- Job: ties the foot of a housing's upright end wall to the base plate, so that a kick doesn't push the wall in.
- Datum: the corner where the base plate's top meets the wall's inner face.
- The base plate has an M6 thread 26 mm in from the wall.
- The wall has a clearance hole for an M5 screw, 26 mm above the base plate. That screw comes from outside, and nobody can hold a nut behind it.
- Load: 300 N at the height of the M5 screw.
- A gearbox's support begins 10 mm in from the wall, 14 mm to one side of the screws' line.
- 600 a year.

Two screws at right angles ask for a plain bent angle. It is 5 mm S235 sheet, laser-cut and bent once with a 5 mm inside radius, with legs of 38 mm.

The M5 screw has no reachable back, so the upright leg is tapped and the 5 mm sheet gives it five millimetres of thread. The lower leg has a 6.6 mm hole for the M6 screw, which is driven from above.

The kick bends the angle with 300 N × 26 mm = 7.8 N m. At 24 mm width the section has 100 mm³, so the stress is 78 MPa. The width also leaves 2 mm to the gearbox's support. The free corners are rounded to 4 mm.

The model, in CadQuery:

```python
"""Wall angle. Ties the end wall down to the base plate"""

import cadquery as cq

SHEET = 5
BEND_R = 5
BEND_OUT = BEND_R + SHEET
CLEAR = {3: 3.4, 4: 4.5, 5: 5.5, 6: 6.6, 8: 9, 10: 11}  # ISO 273 medium
ANGLE_W = 24
ANGLE_LEG = 38
ANGLE_SCREW = 26

angle = (
    cq.Workplane("XZ")
    .moveTo(-ANGLE_LEG, 0)
    .lineTo(-BEND_OUT, 0)
    .tangentArcPoint((0, BEND_OUT), relative=False)
    .lineTo(0, ANGLE_LEG)
    .lineTo(-SHEET, ANGLE_LEG)
    .lineTo(-SHEET, BEND_OUT)
    .tangentArcPoint((-BEND_OUT, SHEET), relative=False)
    .lineTo(-ANGLE_LEG, SHEET)
    .close()
    .extrude(ANGLE_W / 2, both=True)
)
angle = angle.edges("|Z and <X").fillet(4)
angle = angle.edges("|X and >Z").fillet(4)
angle = angle.faces("<Z").workplane(origin=(-ANGLE_SCREW, 0, 0)).hole(CLEAR[6])
angle = angle.faces(">X").workplane(origin=(0, 0, ANGLE_SCREW)).hole(5)

result = angle
```
